When power fails, a spring throws a pin into this toothed wheel and so stops a robot joint's motor. The wheel runs between two clutch plates that slip, which spares the gear behind them.

Datum: shaft axis, wheel's underside.

- Shaft Ø24 with two flats. The wheel must turn freely on it.
- Clutch plates Ø52 on both sides, touching only from 23 to 26 mm radius. They slip at 2.3 Nm.
- Pin Ø4, parallel to the axis at 33 mm radius. Pulled in, its tip waits 2 mm above the datum.
- The motor runs at up to 3,000 rpm. The pin must catch within 60° of motor turn.
- Room out to 36 mm radius.
- 1,200 a year.

Two things matter here: a tooth that survives the pin, and little mass behind the blow, since the clutch limits everything except the wheel's own inertia.

Six teeth give a catch within 60°. They reach 35 mm radius, the pin's outer edge, and taper from about 7 mm at the root to 4 mm at the tip. At the slip torque the pin pushes with 2.3 / 0.033 = 70 N, which bends the root to about 35 MPa. The blow is far harder, hence hard 301 spring strip: at 3,000 rpm the wheel alone carries 0.5 J. Even so, a tooth springs back from only about 0.06 J, since its root yields at some 1,000 MPa, which is 2,000 N at the pin. What the pin and its seat don't take up bends the tooth for good, by up to 0.2 mm a stop. So before the series starts, a wheel must be stopped from 3,000 rpm as often as an arm's life will ask, without a crack. At 1.5 mm the wheel stays 0.5 mm under the waiting pin.

Three curved windows between 14 and 21 mm radius take out 7 of 24 g and leave the friction land whole. The bore is 24.24 mm, so the wheel floats on the shaft. The part is flat, so it is laser-cut, with 1.2 mm radii on the tooth corners.

CAD program (FreeCAD, mm):

```python
"""Large star wheel."""

import math
import FreeCAD as App
import Part
from FreeCAD import Vector

shaft_end = 24
star, clutch = 1.5, 52
pin, pin_at = 4, 33
STAR_WEB = 2
SOLENOID_ANGLE = 0
STAR_TEETH = 6

Z = Vector(0, 0, 1)
bore, land, hub, tip = shaft_end / 2, clutch / 2 - 3, clutch / 2 + 0.5, pin_at + pin / 2


def polar(radius, angle):
    a = math.radians(angle)
    return Vector(radius * math.cos(a), radius * math.sin(a), 0)


# Hub and teeth
first_tooth = SOLENOID_ANGLE + 180 / STAR_TEETH
tooth = Part.Face(Part.makePolygon([
    Vector(hub - 2, -pin, 0),
    Vector(tip, -pin / 2, 0),
    Vector(tip, pin / 2, 0),
    Vector(hub - 2, pin, 0),
    Vector(hub - 2, -pin, 0),
])).extrude(Z * star)
teeth = [tooth.rotated(Vector(), Z, first_tooth + i * 360 / STAR_TEETH) for i in range(STAR_TEETH)]
# the cylinder's seam lies inside the first tooth
disc = Part.makeCylinder(hub, star).rotated(Vector(), Z, first_tooth)
part = disc.multiFuse(teeth).removeSplitter()

# Tips and roots of the teeth
corners = [e for e in part.Edges if e.BoundBox.ZLength > star / 2]
part = part.makeFillet(1.2, corners)

# three of them keep down the mass that strikes the pin
middle, half_width = (bore + land) / 2, (land - bore - 2 * STAR_WEB) / 2
inner, outer = middle - half_width, middle + half_width
start_cap = polar(middle, -40) + polar(half_width, -40 - 90)
end_cap = polar(middle, 40) + polar(half_width, 40 + 90)
window = Part.Face(Part.Wire([
    Part.Arc(polar(outer, -40), polar(outer, 0), polar(outer, 40)).toShape(),
    Part.Arc(polar(outer, 40), end_cap, polar(inner, 40)).toShape(),
    Part.Arc(polar(inner, 40), polar(inner, 0), polar(inner, -40)).toShape(),
    Part.Arc(polar(inner, -40), start_cap, polar(outer, -40)).toShape(),
])).extrude(Z * star)

part = part.cut(Part.makeCylinder(bore + 0.12, star))
for i in range(3):
    part = part.cut(window.rotated(Vector(), Z, i * 120))

result = part
Part.show(result)
```
